A turnstile's barring arm must fall when a latch lets go, and this piece is its inner end: three per gate, 1,200 a year. Take x and y from the pivot's centre, with the arm leaving 20° below +x. The pivot is a 14 mm pin that turns with the arm and has a 12.5 mm groove at mid-length, in a fork slot 19.1 mm wide. The arm's 304 stainless steel collar starts 23 mm out, with a socket 24.6 x 19.0 mm and 23 mm deep. A latch 15.9 mm thick pivots at (-25, 40) and props the piece near (-30, 0). With 785 N down on the arm, 266 mm out, it must hold without relying on friction. Lifted 2° past level, the arm should stop on the hub's flat, which lies 11.6 mm from the pivot, rises 20° from +x and runs from 21 to 30 mm along. It falls 90°. Indoors.

The latch's contact governs this piece. The load is 785 x 266 / 28.8 = 7.3 kN on a shoulder 5 mm wide, or 91 MPa over the latch's thickness. S355 plate takes that and still welds to the stainless collar, with 309L filler. A level shoulder would send the load 2 to 7 mm to the tripping side of the latch's pivot. Raked 12°, it draws the latch in against a 3 mm step instead.

The outline is laser-cut from 19.05 mm plate and both faces are ground to 18.7 mm, so the head has 0.4 mm of play in the fork. The pin's hole is reamed and the shoulder milled, because its angle matters. A horn on the upper side meets the hub's flat after 2° of lift.

A tang 24 mm wide fills the collar's full depth, so it can be welded at both ends. An M5 hole from the underside takes a set screw into the pin's groove. Zinc flake goes on after welding.

The part in CadQuery (millimetres):

```python
"""Arm head. The latch stands on the shoulder at -x; the horn meets the hub if the arm is lifted."""

from math import asin, atan2, cos, degrees, dist, radians, sin
import cadquery as cq

SLOPE = 40  # from the arm up to the hub's flat
APEX_DEPTH = 30
PIVOT_S = 85
COLLAR_S = 23
PLUG_T = 3
PIVOT = (PIVOT_S * cos(radians(SLOPE)), APEX_DEPTH - PIVOT_S * sin(radians(SLOPE)))
HORN_Z = -13
PIN_D = 14
HEAD_T = 18.7
HEAD_R = 20
NECK = 28
LOBE = 22
HORN_X = 93
TANG_W = 24
TANG_L = 20
SHOULDER_W, SHOULDER_OUT, SHOULDER_STEP, SHOULDER_TURN = 5, 32, 3, 20
SHOULDER_RAKE = 12  # of the shoulder and the latch's foot: a load on the arm draws the latch in against the step
ARM_LIFT = 2


def polar(r, angle):
    return r * cos(radians(angle)), r * sin(radians(angle))


def turned(point, angle):
    return polar(dist(point, (0, 0)), degrees(atan2(point[1], point[0])) + angle)


ARM_ANGLE = SHOULDER_TURN - SLOPE  # of the arm in the head's own plan
SET_SCREW = cq.Plane(
    origin=(0, 0, HEAD_T / 2),
    xDir=(*polar(1, ARM_ANGLE), 0),
    normal=(*polar(1, ARM_ANGLE - 90), 0),
)


def shoulder(along, above=0):
    """A place in the plan of the arm's head, from the outer corner of its raked shoulder."""
    x, y = turned((along, above), -SHOULDER_RAKE)
    return x - SHOULDER_OUT, y


def arm(p, q):
    return turned((p, q), ARM_ANGLE)


height, lifted = HORN_Z - PIVOT[1], SHOULDER_TURN - ARM_LIFT
horn, rise = turned((HORN_X - PIVOT[0], height), lifted), degrees(asin(height / HEAD_R)) + lifted
neck = [(COLLAR_S - 6, NECK / 2), (COLLAR_S, NECK / 2), (COLLAR_S, TANG_W / 2), (COLLAR_S + PLUG_T + TANG_L, TANG_W / 2)]

head = (
    cq.Workplane("XY")
    .moveTo(*polar(HEAD_R, 174))
    .lineTo(*shoulder(SHOULDER_W, SHOULDER_STEP))
    .lineTo(*shoulder(SHOULDER_W))
    .lineTo(*shoulder(0))
    .threePointArc(polar(SHOULDER_OUT, 180 + LOBE / 2), polar(SHOULDER_OUT, 180 + LOBE))
    .polyline(
        [
            arm(-10, -NECK / 2 - 2),
            arm(10, -NECK / 2 - 2),
            *[arm(p, -q) for p, q in neck],
            *[arm(*p) for p in neck[:0:-1]],
            horn,
            polar(HEAD_R, rise),
        ],
        includeCurrent=True,
    )
    .threePointArc(polar(HEAD_R, (rise + 174) / 2), polar(HEAD_R, 174))
    .close()
    .extrude(HEAD_T)
)
head = head.cut(cq.Workplane("XY").circle(PIN_D / 2).extrude(HEAD_T))
head = head.cut(cq.Workplane(SET_SCREW).circle(2.5).extrude(NECK))  # M5, for the pivot pin

result = head
```
